In a four-pinion differential one long pin crosses the case and carries two pinions; the other two pinions each need a pin of their own, which makes 300,000 a year. From the differential's centre outward, this pin meets a 12 mm hole through the long pin, which is 17.95 mm thick; a pinion with an 18 mm bore between 23 and 40 mm; and an 18 mm bore in the case from 41 to 51 mm. A 4 mm locking pin, parallel to the differential's axis, crosses at 45.5 mm. The pinion presses sideways, round that axis, with up to 40 kN, centred 28 mm out at the middle of its teeth, while it turns slowly, and only splashed oil reaches it.

The pin needs support at both ends. The case holds the outer one; a stepped tip in the long pin's hole holds the inner one.

- **Body:** 17.95 mm across, from 9.5 to 50 mm, so it ends inside the case. The pinion's 40 kN on 18 x 16.8 mm makes 132 MPa, which asks for a hard, ground surface.
- **Tip:** 11.92 mm across, with a 1 mm radius at the shoulder. With the load 28 mm out, between supports centred at 4.75 and 45.5 mm, it carries roughly 17 kN, which makes 152 MPa in shear and about 490 MPa in bending at the shoulder. The shoulder's face stops 0.5 mm clear of the long pin, whose hole needs its edge broken to clear the radius.
- **Oil:** two flats, nearly 0.6 mm deep from 20 to 40 mm, let oil into the pinion's bore. They face along the differential's axis, where no load acts.
- **Lock:** a 4 mm cross hole at 45.5 mm.

It is turned from 20MnCr5 bar, flatted and drilled while soft, then case-hardened and ground.

CAD program (CadQuery, mm):

```python
"""Short pin."""

import cadquery as cq

PLAY = 0.08
CHAMFER = 0.8
HARD_ROOT = 0.5
CROSS_PIN_D, CROSS_PIN_LENGTH, CROSS_PIN_PLAY = 18, 100, 0.05
PIN_TIP_D, PIN_FLAT, PIN_FLAT_ENDS = 12, 0.6, (20, 40)
LOCK_PIN_D = 4
LOCK_PIN_X = 45.5
SHOULDER_FILLET = 1

PIN_END = CROSS_PIN_LENGTH / 2
SHORT_PIN_START, SHORT_PIN_SHOULDER = 0.5, CROSS_PIN_D / 2 + 0.5


def oil_flat():
    """It lets oil into a pinion's bore, on a side that carries no load."""
    inner, outer = PIN_FLAT_ENDS
    return (
        cq.Workplane("XY")
        .box(CROSS_PIN_D, CROSS_PIN_D / 2 + PIN_FLAT, outer - inner, centered=(True, False, True))
        .translate((0, CROSS_PIN_D / 2 - PIN_FLAT, (inner + outer) / 2))
        .faces("<Y")
        .edges()
        .fillet(HARD_ROOT)
    )


def make_short_pin():
    tip_radius = (PIN_TIP_D - PLAY) / 2
    radius = (CROSS_PIN_D - CROSS_PIN_PLAY) / 2
    body = (
        cq.Workplane("XZ")
        .moveTo(0, SHORT_PIN_START)
        .lineTo(tip_radius - CHAMFER, SHORT_PIN_START)
        .lineTo(tip_radius, SHORT_PIN_START + CHAMFER)
        .lineTo(tip_radius, SHORT_PIN_SHOULDER - SHOULDER_FILLET)
        .tangentArcPoint((SHOULDER_FILLET, SHOULDER_FILLET))
        .lineTo(radius - CHAMFER, SHORT_PIN_SHOULDER)
        .lineTo(radius, SHORT_PIN_SHOULDER + CHAMFER)
        .lineTo(radius, PIN_END - CHAMFER)
        .lineTo(radius - CHAMFER, PIN_END)
        .lineTo(0, PIN_END)
        .close()
        .revolve(360, (0, 0, 0), (0, 1, 0))
    )
    flat = oil_flat()
    lock_pin_hole = (
        cq.Workplane("XZ", origin=(0, 0, LOCK_PIN_X))
        .circle(LOCK_PIN_D / 2)
        .extrude(CROSS_PIN_D, both=True)
    )
    return body.cut(flat).cut(flat.mirror("XZ")).cut(lock_pin_hole)


result = make_short_pin()
```
